Tracking lamps stand on posts above a floating hull. Design the upper post for the lamp that stands highest above its lower post: 5 a year.

The lamp's seat must be 50 mm above the top of the hexagonal standoff below. That standoff has an M5 thread, 7.2 mm deep. The lamp screws on by an M3 thread 6 mm long, open above to a cup of wires that nothing may enter. The lamp's wires leave to one side, so it must be possible to turn the post until they point the right way and then lock it; allow 2.7 mm of height for that.

Someone will hit the lamp. It has to survive 30 N sideways at its centre, 20 mm above the seat. A harder blow may bend the post but mustn't snap it off. Splashed with pool water all day.

The worst section is the M5 thread just above a 2.7 mm lock nut, 67.3 mm below the lamp's centre. There 30 N makes 2.0 N·m, and on a 4 mm root that is about 316 MPa. Annealed 316 would yield near 200 MPa, so I use cold-drawn rod, 5 mm across. It holds the knock, still bends before it breaks, and stands pool water bare.

The foot is threaded without a neck, 5 mm into the standoff and 4 mm above it. The nut can therefore lock the stem at any angle, which points the wires.

On top a 5.5 mm M3 stud stops short of the cup. Its 2.3 mm relief lets the lamp seat hard on the 5 mm shoulder. That matters: the relief alone would see about 500 MPa, so the shoulder must be tight and carry the moment.

The model, in CadQuery:

```python
"""Long stem."""

import cadquery as cq

EDGE = 0.5  # chamfer on the tips of both threads, so that they start easily
LONG_STEM = 50
STEM_D = 5
STEM_STUD = 5.5
STEM_RELIEF = 1.5
STEM_RELIEF_D = 2.3
STEM_SUNK = 5
M3 = 3
length = LONG_STEM

rod = (
    cq.Workplane("XY", origin=(0, 0, -STEM_SUNK))
    .circle(STEM_D / 2)
    .extrude(length + STEM_SUNK)
    .faces(">Z")
    .workplane()
    .circle(STEM_RELIEF_D / 2)
    .extrude(STEM_RELIEF)
    .faces(">Z")
    .workplane()
    .circle(M3 / 2)
    .extrude(STEM_STUD - STEM_RELIEF)
    .faces("<Z or >Z")
    .edges()
    .chamfer(EDGE)
)

result = rod
```
